Two steel pole plates flank each pole of a 380 V contactor, held by one M6 screw through their middle. They need something to stop them turning on it when a fitter pulls the arc chute out of its clips. The part sits on the live arc horn and must insulate the plates from it, with at least 6 mm between them.

Datum is the M6 screw's axis at mid-pole: x up the panel, y across, z outward.

- Horn: a 25 mm wide bar. Its foot's front face is at z −40 and its leg's inner face at x 38, with a bend of 6 mm inside radius between them. Two M3 screws come through the foot at x 28, y ±7. A third bolt, M6, ends 3 mm above the foot at x 21, y 0.
- Plates: inner faces at y ±27.3. Each has a toe 2 mm thick, from x 31 to 33 and z −37 to −28, that reaches in to y ±19.3.
- A coil of 35 mm outside radius turns round the datum.

Expect warm air and arc heat nearby. Yearly need: 2,000.

A small insulating bar on the horn's foot can catch both toes at once. It is phenolic laminate, sawn from strip, which needs no mould and holds a thread.

The bar is 50 mm long, 22 mm wide and 6 mm thick. At that thickness it overlaps the toes by 3 mm and stays about 2 mm from the coil. It also gives the M3 screws two diameters of thread, so no nuts are needed under the coil.

A slit in each end takes a toe. It is 2.2 mm wide, which leaves 0.1 mm on each side. The slits lie some 35 mm behind the plates' screw, so that play lets them turn very little.

The slits stop at y ±19.2. The horn's edge is at 12.5, so 6.7 mm of laminate separates steel from copper.

One long edge has a 5 mm bevel, as a square corner would run into the horn's bend. This edge is at x 37, 1 mm short of the horn's leg, so the bevel starts at x 32, where the bend does. On a 23 mm wide bar that reached the leg, the two corners of a 4 mm bevel would still cut 0.3 mm into the bend, and the bar couldn't lie flat on the foot. A 6.6 mm hole clears the end of the M6 bolt; without it the bar would rock on the bolt.

CAD program (build123d, mm):

```python
"""Plate key."""

from build123d import *

def place(x, z, angle=0, y=0):
    """A frame in the side view, its x axis raised by angle."""
    return Location((x, y, z), (0, -angle, 0))


def seat(x, z, angle, y=0):
    """A screw's seat whose axis points along angle in the side view."""
    return place(x, z, angle - 90, y)


CLEAR = {3: 3.4, 5: 5.5, 6: 6.6, 8: 9, 10: 11, 16: 17.5}  # ISO 273 clearance holes
HORN_T = 6
HORN_X = 44
HORN_FOOT_Z = -46
HORN_BOLTS = (-62, 21)
CHUTE_W = 54
CHUTE_PLAY = 0.3
CHEEK_T, CHEEK_Y = 2, CHUTE_W / 2 + CHUTE_PLAY
CHEEK_TOE = 33
CHEEK_TAB = 8
KEY_X, KEY_L, KEY_T, KEY_BEVEL, KEY_PLAY, KEY_SCREW = (15, HORN_X - HORN_T - 1), 50, 6, 5, 0.1, (28, 7)  # an insulating key on the horn's foot locates both plates by their toes; its bevel clears the horn's bend
KEY_Z = HORN_FOOT_Z + HORN_T


def outline(corners):
    """A face through corners (x, y) or (x, y, radius)."""
    clockwise = sum((b[0] - a[0]) * (b[1] + a[1]) for a, b in zip(corners, [*corners[1:], corners[0]])) > 0
    with BuildSketch() as face:
        Polygon(*[c[:2] for c in corners[::-1 if clockwise else 1]], align=None)
        for x, y, radius in [c for c in corners if len(c) > 2 and c[2]]:
            fillet(face.vertices().sort_by_distance((x, y, 0))[0], radius)
    return face.sketch


def span(xs, ys, radius=0):
    """A rectangle between two x and two y."""
    return outline([(x, y, radius) for x, y in ((xs[0], ys[0]), (xs[1], ys[0]), (xs[1], ys[1]), (xs[0], ys[1]))])


def about(width, middle=0):
    return (middle - width / 2, middle + width / 2)


KEY_SEATS = [seat(KEY_SCREW[0], HORN_FOOT_Z, -90, y) for y in about(2 * KEY_SCREW[1])]
KEY_SECTION = [(KEY_X[0], KEY_Z), (KEY_X[1] - KEY_BEVEL, KEY_Z), (KEY_X[1], KEY_Z + KEY_BEVEL), (KEY_X[1], KEY_Z + KEY_T), (KEY_X[0], KEY_Z + KEY_T)]
KEY_SLOT, KEY_FLOOR = about(CHEEK_T + 2 * KEY_PLAY, CHEEK_TOE - CHEEK_T / 2), CHEEK_Y - CHEEK_TAB - KEY_PLAY

with BuildPart() as key:
    with BuildSketch(Plane.XZ):
        add(outline(KEY_SECTION))
    extrude(amount=KEY_L / 2, both=True)
    with BuildSketch(Plane.XY.offset(KEY_Z)):
        for way in (-1, 1):
            add(span(KEY_SLOT, (way * KEY_FLOOR, way * KEY_L)))
    extrude(amount=KEY_T, mode=Mode.SUBTRACT)
    with Locations((HORN_BOLTS[1], 0)):
        Hole(CLEAR[6] / 2, 2 * HORN_X)
    with Locations(*KEY_SEATS):
        Hole(3 / 2)

result = key.part
```
